Please design what holds the battery in an exoskeleton's back unit. The pack is 60 mm wide, 215 mm high and 62 mm deep, and weighs 1.4 kg. It lies with its back on an upright aluminium plate, 3 mm thick. The wearer's back pad is on the plate's other side, so no screw tip may come through.

From the pack's centre, the plate has M3 threads 12 mm to each side, 122.5 mm above and below. Two upright ribs, which stand about 15 mm out from the plate, leave 64 mm for the pack's width. Foam pads, 3 mm thick, go between the pack and whatever holds it, and should be squeezed by a third. The pack's socket, 21 mm wide and 10 mm thick, is in its lower end, 14 mm to one side of the middle and 46 mm out from the plate.

It must hold the pack through a 5 g jolt in any direction, and come off with a hex key. The space is covered but not sealed. Ten a year.

The ribs hold the back 15 mm of the pack's sides and keep it from sliding across, so a single strap over its length can hold the rest. I laser-cut it from 1.5 mm 5052, which bends well at a radius equal to its thickness, and fold it into a hat, 40 mm wide.

Inside it measures 219 x 64 mm. That leaves 2 mm at each end and over the front, which squeezes the pads by a third.

A 5 g jolt along the pack is 69 N. If one end wall took it alone at half height, the foot's bend would see 69 × 32 / 15 = 147 MPa, under 5052-H32's yield of about 190. The other wall helps through the top.

A sideways jolt acts 31 mm out, beyond the ribs, and tips the pack against the strap. About the pack's back edge, that asks at most 69 × 31 / 30 = 71 N of the strap, or 36 N at each end. With 12 mm from wall to screws, the feet see 36 × 12 / 15 = 29 MPa. A jolt straight out from the plate asks about the same.

The feet reach 22 mm past the pack, with four 3.8 mm holes that leave room to shift. An M3 x 5 screw with a 0.5 mm washer then ends flush with the plate's far side.

A plain lower wall would cover about 17 mm of the socket's width. That wall therefore has a notch on the socket's side, 19 mm in from the edge and from 39 to 53 mm out from the plate, which clears the socket by about 2 mm. This leaves 21 mm of wall beside the plug, and the foot's bend whole. The foam pad on this wall goes below the notch, at most 39 mm out from the plate, where it keeps clear of the plug and has the full wall behind it.

The part in FreeCAD (millimetres):

```python
"""Battery clamp. The origin lies on the plate, behind the pack's centre; Y is up, and Z points away from the plate."""

import math
import FreeCAD as App
import Part
from FreeCAD import Vector

BATTERY = (60, 215, 62)
CLAMP_T = 1.5
CLAMP_W = 40
CLAMP_FOOT = 22
CLAMP_HALF = BATTERY[1] / 2 + 2
CLAMP_H = BATTERY[2] + 2
PLUG_NOTCH = (19, 14, 46)  # depth from the strap's edge, height, and its middle's distance from the plate
CLEAR = {2: 2.4, 2.5: 2.9, 3: 3.4, 4: 4.5, 5: 5.5, 10: 11}


def point(y, z):
    return Vector(-CLAMP_W / 2, y, z)


def bend(y, z, r, start, end):
    """Start, middle and end of an arc round (y, z); the angles run from +Y towards +Z."""
    angles = [math.radians(a) for a in (start, (start + end) / 2, end)]
    return [point(y + r * math.cos(a), z + r * math.sin(a)) for a in angles]


def contour(pieces):
    """The face inside a line through single points and arcs, joined by straight lines."""
    edges = []
    for piece, onward in zip(pieces, pieces[1:] + pieces[:1]):
        if len(piece) == 3:
            edges.append(Part.Arc(*piece).toShape())
        edges.append(Part.makeLine(piece[-1], onward[0]))
    return Part.Face(Part.Wire(edges))


def drill(shape, places, d, depth):
    return shape.cut([Part.makeCylinder(d / 2, depth, p, Vector(0, 0, -1)) for p in places])


CLAMP_SCREWS = [(x, side * (BATTERY[1] / 2 + CLAMP_FOOT - 7)) for x in (-12, 12) for side in (-1, 1)]

half, high, t = CLAMP_HALF, CLAMP_H, CLAMP_T
foot = BATTERY[1] / 2 + CLAMP_FOOT
side = [
    [point(0, high)],
    bend(half - t, high - t, t, 90, 0),
    bend(half + 2 * t, 2 * t, 2 * t, 180, 270),
    [point(foot, 0)],
    [point(foot, t)],
    bend(half + 2 * t, 2 * t, t, 270, 180),
    bend(half - t, high - t, 2 * t, 0, 90),
    [point(0, high + t)],
]
clamp = contour(side).extrude(Vector(CLAMP_W, 0, 0))
clamp = clamp.fuse(clamp.mirror(Vector(0, 0, 0), Vector(0, 1, 0))).removeSplitter()
clamp = drill(clamp, [Vector(x, y, t) for x, y in CLAMP_SCREWS], CLEAR[3] + 0.4, t)

# lets the plug into the pack's socket, which lies toward -X
depth, height, middle = PLUG_NOTCH
notch = Part.makeBox(2 * depth, 4 * t, height, Vector(-CLAMP_W / 2 - depth, -half - 2 * t, middle - height / 2))
clamp = clamp.cut(notch)

result = clamp
Part.show(result)
```
